A heavy kiosk rolls on casters under its welded steel frame. This part joins one caster to the frame.

1. Two parallel steel tubes, 40 mm square with 2 mm walls, run 120 mm apart between centres. Their undersides lie 90 mm above the floor.
2. The caster's top lies 84 mm above the floor. Its own plate is 73 mm square and 4 mm thick, with four 6.6 mm holes on a 58 mm square, centred between the tubes.
3. M6 x 12 screws enter from below. Nobody can hold a nut above them once the floor is in.
4. One caster may carry 3 kN when the floor is uneven.
5. The caster must be replaceable. The frame is painted after welding.
6. 720 are needed a year.

The height between caster and tubes fixes the thickness at 6 mm. That is also enough for M6 threads cut straight into the plate, so no nuts are needed.

I laser cut it from S235, which welds to the frame, then tap and tumble it. It measures 100 x 140 mm. Lengthwise it covers 30 mm of each tube and leaves 10 mm of the underside free for the weld bead.

The four threads fall in the 80 mm gap between the tubes, so the screw tips, 2 mm proud of the plate, meet nothing.

With 3 kN taken at the middle of that gap, the moment is 3000 × 80 / 4 = 60,000 N mm. The section is 100 × 6² / 6 = 600 mm³, which gives 100 MPa, well under the steel's 235. Corners are rounded to 5 mm.

The part in build123d (millimetres):

```python
"""Caster plate. z = 0 is its underside, 84 above the floor; y runs from tube to tube."""

from build123d import *

TUBE = 40
FRAME_Z = 90
CASTER_H = 84
CASTER_HOLES = 58
CASTER_SPAN, CASTER_PLATE_W = 120, 100  # a plate bridges two floor rails
SLOT = (50, 6)
CUT = Mode.SUBTRACT
Z = Vector(0, 0, 1)
SIDES = (-1, 1)


def square(w, h=None, at=(0, 0)):
    return [(at[0] + i * w / 2, at[1] + j * (h or w) / 2) for i in SIDES for j in SIDES]


w = CASTER_PLATE_W
h = CASTER_SPAN + TUBE / 2
t = FRAME_Z - CASTER_H
holes = [(6, square(CASTER_HOLES))]
slots = ()
slot = SLOT
corner = 5

with BuildPart() as blank:
    with BuildSketch(mode=Mode.PRIVATE) as sketch:
        RectangleRounded(w, h, corner)
        for d, places in holes:
            with Locations(*places):
                Circle(d / 2, mode=CUT)
    face = sketch.face()
    extrude(Face(face.outer_wire(), [*face.inner_wires(), *(Pos(*p) * Wire.make_rect(*slot) for p in slots)]), t, Z, clean=False)

result = blank.part
```
